- Job: hold up to five thin wires on a circuit board, so that their twist and pull never reach the plugs. The wires come up through a hole on the axis and fan out.
- The far ends of the wires turn 360° each way, which draws up about 1.2 mm of wire.
- Supports: two plastic bosses, Ø4.3, tops 3 mm above the board, 7.9 from the axis on opposite sides, piloted for ST2.2 × 6.5 tapping screws with 4.5 mm of depth.
- Wires: Ø1.5 to 1.6, their tops about 1.9 above the board.
- A rubber pad, 1.5 thick, goes between this part and the wires.
- Plugs begin 8.2 from the axis.
- Ceiling: 7.3 above the board.
- Indoors, inside a closed joint; 15,000 a year.

The bosses set the height, so the grip does not depend on how hard the screws are turned. With the clamp at 3 mm, its 1.5 mm pad reaches down to 1.5 mm. The wires' tops at 1.9 press into it by about a quarter of its thickness.

The plate is a Ø15 disc. It covers the wires where they fan out and stops 0.7 mm short of the plugs. Two Ø6 ears reach the bosses, with Ø2.4 holes for the screws. Fillets of 1 mm blend ears and disc, where a sharp corner would crack first.

At 2 mm thick it leaves the 6.5 mm screws exactly the 4.5 mm that the bosses offer. With their heads the stack is 6.8 mm high, under the 7.3 mm ceiling.

PA6 insulates, so it can lie over a live board. The flat shape needs only a simple two-plate mould.

The model, in CadQuery:

```python
"""Cable clamp."""

import math
import cadquery as cq

LUG_AT = 7.9
LUG_ANGLES = (45, 225)
CLAMP_D = 15
CLAMP_EAR = 6
CLAMP_T = 2
CLEARANCE = {2: 2.4, 2.5: 2.9, 3: 3.4, 4: 4.5, 5: 5.5, 6: 6.6}


def polar(r, angle):
    return r * math.cos(math.radians(angle)), r * math.sin(math.radians(angle))


LUGS = [polar(LUG_AT, angle) for angle in LUG_ANGLES]


def at_lug_corner(edge):
    """Where the outlines round the bosses cross the clamp's rim."""
    c = edge.Center()
    return abs(c.y) > 1 and math.isclose(math.hypot(c.x, c.y), CLAMP_D / 2, abs_tol=0.01)


def make_cable_clamp():
    """Screwed down on the two bosses, it takes the wires' twist and pull before they reach the plugs. z = 0 is its underside, 3 mm above the board."""
    return (
        cq.Workplane("XY")
        .circle(CLAMP_D / 2)
        .extrude(CLAMP_T)
        .pushPoints(LUGS)
        .circle(CLAMP_EAR / 2)
        .extrude(CLAMP_T)
        .edges("|Z")
        .filter(at_lug_corner)
        .fillet(1)
        .faces(">Z")
        .workplane(origin=(0, 0, 0))
        .pushPoints(LUGS)
        .hole(CLEARANCE[2])
    )


result = make_cable_clamp()
```
